- Top and sides of a slide-in battery module, 209 mm wide, 62.4 mm high and 557 mm long. It goes on from above, once the inside is fitted.
- Millimetres; x from the inboard side, y from the front, depth from the top.
- Tray inside it: x 1 to 208, underside at depth 62.4, sides up to depth 40.2. Along the inboard edge it steps up to depth 57.4. Threads M3 in both sides at depth 50.2, y 40 to 512 every 59, and 549.5.
- Front wall, M3: top y 9, x 36, 58, 132, 162, 192, and (7.8, 20); sides y 9, depth 22.2.
- Middle wall: top y 487.5, x 62, 168; sides depth 23.2.
- Rear wall: top y 549.5, x 28 to 188 every 40; sides depth 16.2.
- The bay leaves 0.8 mm above the module, 0.4 mm at its inboard side and 0.6 mm at its outboard side. In the two left-hand bays the module lies upside down, on the lid.
- Transport shock: the cells push the front wall forward with 5.7 kN, which its six top screws bring into the lid.
- Need: 8,000 yearly.

A three-sided cover that drops over the tray leaves the whole interior open for assembly, and needs only two bends. It is 1 mm galvanised steel from a progressive die, which 8,000 a year justify.

The outboard side is 61.4 mm deep and ends 1 mm above the case's underside. The inboard side is 56.9 mm deep and ends 0.5 mm above the tray's step. So the module slides on a flat face and not on the lid's cut edges.

All 39 screw holes are countersunk, 4.7 mm down to 3.4 mm. The bay leaves only 0.8 mm above the module and 0.4 to 0.6 mm beside it, and a pan head of 2.4 mm would jam. In the left-hand bays the module even slides on the lid's top, so no head may stand out there.

The many screws also make the lid part of the structure. In the shock, each of the six front ones brings in 5,700 / 6 = 950 N. Only the countersink's cone bears, about 2.6 mm², so that is 360 MPa. The sheet, DX51D, is sure of only 270 MPa in tension, but round a hole at least 9 mm from its edge it bears about twice as much, 540 MPa. It is to be tested.

The inboard side has no sight hole. An 11 mm one near the front, at depth 42.2 to 53.2, would show nothing, as the tray's side stands right behind it, up to depth 40.2. So the die needs no punch for it.

The model, in build123d:

```python
"""Lid. z points up from the module's half height, 31.2 below the top."""

from build123d import *

LEFT = (-1, 0, 0)
RIGHT = (1, 0, 0)
REAR = (0, 1, 0)
UP = (0, 0, 1)
MODULE_W, MODULE_H, MODULE_L = 209, 62.4, 557
CASE = 1
TOP = MODULE_H / 2
INSIDE = TOP - CASE
REBATE_H = 5
CASE_SCREW_Z = -19
CASE_SCREW_YS = [40 + 59 * k for k in range(9)]
MIDDLE_WALL_Y = 480
SLIDER_T = 1.5
SLIDER_X = (7, 32)
BOLT_X = SLIDER_X[0] + SLIDER_T / 2
SPRING_Y = 20
SINK_D = 4.7
SINK_HOLE_D = 3.4
WALL_SCREW_XS = ((36, 58, 132, 162, 192), (62, 168), (28, 68, 108, 148, 188))
WALL_SCREW_YS = (9, MIDDLE_WALL_Y + 7.5, MODULE_L - 7.5)
WALL_SCREW_ZS = (9, 8, 15)


def spot(x, y, z, out, along=None):
    """A place whose z axis points out of a face, toward the head of a fastener."""
    return Plane((x, y, z), along or (REAR if out[0] else RIGHT), out).location


def lifted(spots, height):
    return [p * Pos(0, 0, height) for p in spots]


def on_module_sides(points):
    return [spot(x, y, z, out) for x, out in ((0, LEFT), (MODULE_W, RIGHT)) for y, z in points]


def wall_screws(top_xs, y, side_z):
    """The screws through the lid into one cross wall of a module."""
    return [spot(x, y, TOP, UP) for x in top_xs] + on_module_sides([(y, side_z)])


FRONT_LID_SCREWS, MIDDLE_LID_SCREWS, REAR_LID_SCREWS = map(wall_screws, WALL_SCREW_XS, WALL_SCREW_YS, WALL_SCREW_ZS)
FRONT_LID_SCREWS += [spot(BOLT_X, SPRING_Y, TOP, UP)]  # the front wall's sixth top screw
TRAY_LID_SCREWS = on_module_sides([(y, CASE_SCREW_Z) for y in (*CASE_SCREW_YS, WALL_SCREW_YS[2])])
LID_SCREWS = FRONT_LID_SCREWS + MIDDLE_LID_SCREWS + REAR_LID_SCREWS + TRAY_LID_SCREWS


def rounds(spots, d, z0, z1, end_d=None, mode=Mode.ADD):
    """A cylinder at each spot from z0 up to z1 on its axis, or a cone from d to end_d."""
    with Locations(*lifted(spots, (z0 + z1) / 2)):
        if end_d is None:
            Cylinder(d / 2, z1 - z0, mode=mode)
        else:
            Cone(d / 2, end_d / 2, z1 - z0, mode=mode)


def bores(spots, d, z0, z1, end_d=None):
    rounds(spots, d, z0, z1, end_d, Mode.SUBTRACT)


def countersinks(spots, t, hole=SINK_HOLE_D, sink=SINK_D):
    bores(spots, hole, -t, 0)
    bores(spots, hole, (hole - sink) / 2, 0, sink)


def facing_front(y):
    """A sketch plane in x and z."""
    return Plane.XZ.offset(-y)


def fold(plane, path, t, length, *radii):
    """Bent sheet: path is one face of its section, and the metal lies to the left of it. radii: inside each bend, if not t."""
    near = [Vector(p) for p in path]
    lefts = [(b - a).normalized().rotate(Axis.Z, 90) for a, b in zip(near, near[1:])]
    far = [p + (a + b) * t / (1 + a.dot(b)) for p, a, b in zip(near, lefts[:1] + lefts, lefts + lefts[-1:])]
    with BuildSketch(plane) as section:
        Polygon(*near, *far[::-1], align=None)
        for corners, a, b, inner in zip(zip(near[1:], far[1:]), lefts, lefts[1:], radii or [t] * len(path)):
            for corner, r in zip(corners, (inner + t, inner) if a.cross(b).Z > 0 else (inner, inner + t)):
                fillet(section.vertices().sort_by_distance(corner)[0], r)
    extrude(section.sketch, length, dir=plane.z_dir)


with BuildPart() as lid:
    fold(facing_front(MODULE_L), [(MODULE_W, -INSIDE), (MODULE_W, TOP), (0, TOP), (0, REBATE_H - TOP + 0.5)], CASE, MODULE_L)
    countersinks(LID_SCREWS, CASE)

result = lid.part
```
